- The moving platform of a delta printer: six arms carry it, and it carries the hot end. Every gram slows the machine.
- Datum: its centre, at the height of the pivots.
- Arms: three pairs, at 90°, 210° and 330°. Each pair's pivot axis is level, 33 mm out, with joint blocks centred 25 mm to either side. A block is 13.5 mm long plus a 0.6 mm spring washer on its inner side. It turns on a shoulder screw: 3.00 mm shank, 24 mm long, then M2.5 with a nut.
- The middle of each joint sweeps a 10 mm radius about the axis.
- Hot end: hangs from a 58 mm plate on top, by M3 screws 25 mm out at the same three angles. Its heater must pass through; its corner lies 18 mm from the centre.
- Three M3 probe screws point down, 44 mm out at 30°, 150° and 270°.
- Load: 30 N per arm. The heater, at 240 °C, starts 22 mm below the datum.
- 50 a year.

With a 240 °C heater close underneath, PETG would be too near its softening point, so this is ABS. Fifty a year are simply printed, flat on the top face.

The base is a ring 8 mm thick, 60 mm outside and 40 mm inside, which lets the heater's 18 mm corner through. Three bars carry the ears. Each joint's gap is 14.1 mm wide with a round end. At its middle it reaches 12 mm in from the pivot, clear of the 10 mm sweep.

The pivot holes are reamed in line to 3.03 mm. The M2.5 nuts sit in pockets 2 mm deep on the inner ears, so the 24 mm shank ends flush with the pocket's floor and the nut tightens on the shoulder. The outer ear offers 6.25 mm of bearing length, the inner one 3.65 mm. The inner ear is a little nearer the block's middle and takes 15.6 N of the 30 N: 15.6/(3 × 3.65) = 1.4 MPa, which is little for ABS.

Three bosses take the hot end's screws, with nut pockets from below. Three lugs between the joints take the probe screws in 2.5 mm pilots.

CAD program (CadQuery, mm):

```python
"""Effector."""

import math
import cadquery as cq

TOWER_TURN = {"A": 120, "B": 240, "C": 0}  # front left, front right, back
M3_CLEAR = 3.4
M3_PILOT = 2.5
M3_NUT_POCKET = 5.7
BUSHING_L = 24
ARM_PITCH = 50
EFFECTOR_OFFSET = 33
EARS_W, EARS_T, EAR_R = 76, 8, 5
EAR_THROAT, EARS_MIDDLE = 12, 24
PIVOT_HOLE = 3.03
PIVOT_NUT_SINK, PIVOT_NUT_POCKET = 2, 5.2
WAVE_ROOM = 0.6
BLOCK_L = 13.5
ARM_XS = (-ARM_PITCH / 2, ARM_PITCH / 2)
RING_D, OPENING_D, MOUNT_R, MOUNT_BOSS_R, MOUNT_NUT_SINK = 60, 40, 25, 4.5, 4
BAR_DEPTH, LUG_R, LUG_SIZE = 16, 35, (28, 10)
PROBE_R = 44


def ears(y, back):
    """The bar that carries two universal joints on the axis at y; it reaches to back."""
    half = EARS_T / 2
    flat_end = y + math.sqrt(EAR_R**2 - half**2)
    return (
        cq.Workplane("YZ")
        .moveTo(back, -half)
        .lineTo(flat_end, -half)
        .threePointArc((y + EAR_R, 0), (flat_end, half))
        .lineTo(back, half)
        .close()
        .extrude(EARS_W / 2, both=True)
    )


def ear_cuts(y, way):
    """Gaps for the two joints, the screws' hole and their hidden nuts; the bar's root lies toward way."""
    gaps = [(x - math.copysign(WAVE_ROOM / 2, x), BLOCK_L + WAVE_ROOM, EAR_THROAT) for x in ARM_XS]
    cuts = (
        cq.Workplane("YZ", origin=(-EARS_W / 2, y, 0))
        .circle(PIVOT_HOLE / 2)
        .extrude(EARS_W)
    )
    for x, width, throat in (*gaps, (0, EARS_MIDDLE, EAR_THROAT + 2)):
        cuts = cuts.union(
            cq.Workplane("XY")
            .center(x, y + way * (throat - width))
            .slot2D(2 * width, width, 90)
            .extrude(BUSHING_L, both=True)
        )
    nuts = (
        cq.Workplane("YZ", origin=(-EARS_MIDDLE / 2 - PIVOT_NUT_SINK, y, 0))
        .polygon(6, PIVOT_NUT_POCKET / math.cos(math.pi / 6))
        .extrude(EARS_MIDDLE + 2 * PIVOT_NUT_SINK)
    )
    return cuts.union(nuts)


bottom = cq.Workplane("XY", origin=(0, 0, -EARS_T / 2))
effector = bottom.circle(RING_D / 2).extrude(EARS_T)

bar = ears(EFFECTOR_OFFSET, EFFECTOR_OFFSET - BAR_DEPTH)
for turn in TOWER_TURN.values():
    effector = effector.union(bar.rotate((0, 0, 0), (0, 0, 1), turn))
joints = ear_cuts(EFFECTOR_OFFSET, -1)
for turn in TOWER_TURN.values():
    effector = effector.cut(joints.rotate((0, 0, 0), (0, 0, 1), turn))

# bosses of the hot end's screws
effector = effector.union(bottom.polarArray(MOUNT_R, 90, 360, 3).circle(MOUNT_BOSS_R).extrude(EARS_T))
effector = effector.union(bottom.polarArray(MOUNT_R - 3, 90, 360, 3).rect(6, EARS_MIDDLE + 2).extrude(EARS_T))
# lugs between the joints
effector = effector.union(bottom.polarArray(LUG_R, 30, 360, 3).slot2D(*LUG_SIZE).extrude(EARS_T))

effector = effector.cut(bottom.circle(OPENING_D / 2).extrude(EARS_T))
effector = effector.cut(bottom.polarArray(MOUNT_R, 90, 360, 3).circle(M3_CLEAR / 2).extrude(EARS_T))
effector = effector.cut(
    bottom.polarArray(MOUNT_R, 90, 360, 3, rotate=False)
    .polygon(6, M3_NUT_POCKET / math.cos(math.pi / 6))
    .extrude(MOUNT_NUT_SINK)
)
effector = effector.cut(bottom.polarArray(PROBE_R, 30, 360, 3).circle(M3_PILOT / 2).extrude(EARS_T))

result = effector
```
